The lower-leg section of a treatment table hinges at the knee. Its frame is much narrower than its hinge, so a cross piece has to link the two.

Datum: the knee axis and the section's middle.
- Hinge ears, 6 mm thick, close the piece's two ends. Over the ears the width must be 255 mm, to fit the thigh with washers and play.
- The frame's end tube, 25 mm high and 115 mm wide, starts 65 mm from the axis and butts against the piece.
- The cushion's board lies on top, level with the axis.
- Underneath, two levers, 6 mm thick, take a gas spring. They stand 32 and 68 mm to one side of the middle, which side depends on the leg. The spring's eye lies 67 mm under the axis, and with the section flat the spring pushes nearly along it.
- The spring pushes up to 4.3 kN when a patient climbs on.

It is welded, then coated in an oven. 800 a year.

I choose 25 x 25 x 2 mm square tube in S355. It is as high as the frame's end tube, so both lie flush under the board, and their flat sides meet for a long weld. The flat underside gives the spring's levers a seat.

The length is 255 mm less two 6 mm ears, so 243 mm, sawn square.

The spring's 4.3 kN acts about 50 mm off the middle. For the tube alone, taken as simply supported, the moment is 4,300 x 171.5 x 71.5/243 = 217 Nm, or about 175 MPa: half the yield. The spring also twists the tube, as its eye hangs 54.5 mm under the tube's middle. The outer lever stands beyond the end tube and brings in half the push, 2,150 x 54.5 = 117 Nm; the hinge, 12.5 mm over the tube's middle, adds up to 3,035 x 12.5 = 38 Nm. These 155 Nm make 155,000/(2 x 23 x 23 x 2) = 73 MPa of shear. With the bending that is √(175² + 3 x 73²) = 216 MPa at most, or 61% of the yield, so the tube holds. The end tube welded alongside helps over the middle 115 mm, and a thicker wall would add weight to a section that is lifted by hand.

The ears close both ends. A 4 mm vent in the lower wall, 50 mm from the middle, lets gas out during welding and coating. On one leg it lies between the levers, so I put it halfway, 13 mm clear of each. At 60 mm it would be only 3 mm from the outer lever, whose weld would run into it.

The part in FreeCAD (millimetres):

```python
"""Knee tube, along X and with Z up. The origin is the tube's own centre, 52.5 mm out from the knee axis and 12.5 mm under it."""

import FreeCAD as App
import Part
from FreeCAD import Vector

LEG_TUBE = (25, 25, 2, 3)
VENT = 4
VENT_X = -50  # halfway between the levers, clear of their welds
KNEE_W = 243

w, h, wall, r = LEG_TUBE
length = KNEE_W


def rounded_bar(width, height, radius):
    bar = Part.makeBox(length, width, height, Vector(-length / 2, -width / 2, -height / 2))
    long_edges = [e for e in bar.Edges if e.BoundBox.XLength > length / 2]
    return bar.makeFillet(radius, long_edges)


bore = rounded_bar(w - 2 * wall, h - 2 * wall, r - wall)
tube = rounded_bar(w, h, r).cut(bore)

vent = Part.makeCylinder(VENT / 2, 30, Vector(VENT_X, 0, 0), Vector(0, 0, -1))

result = tube.cut(vent)
Part.show(result)
```
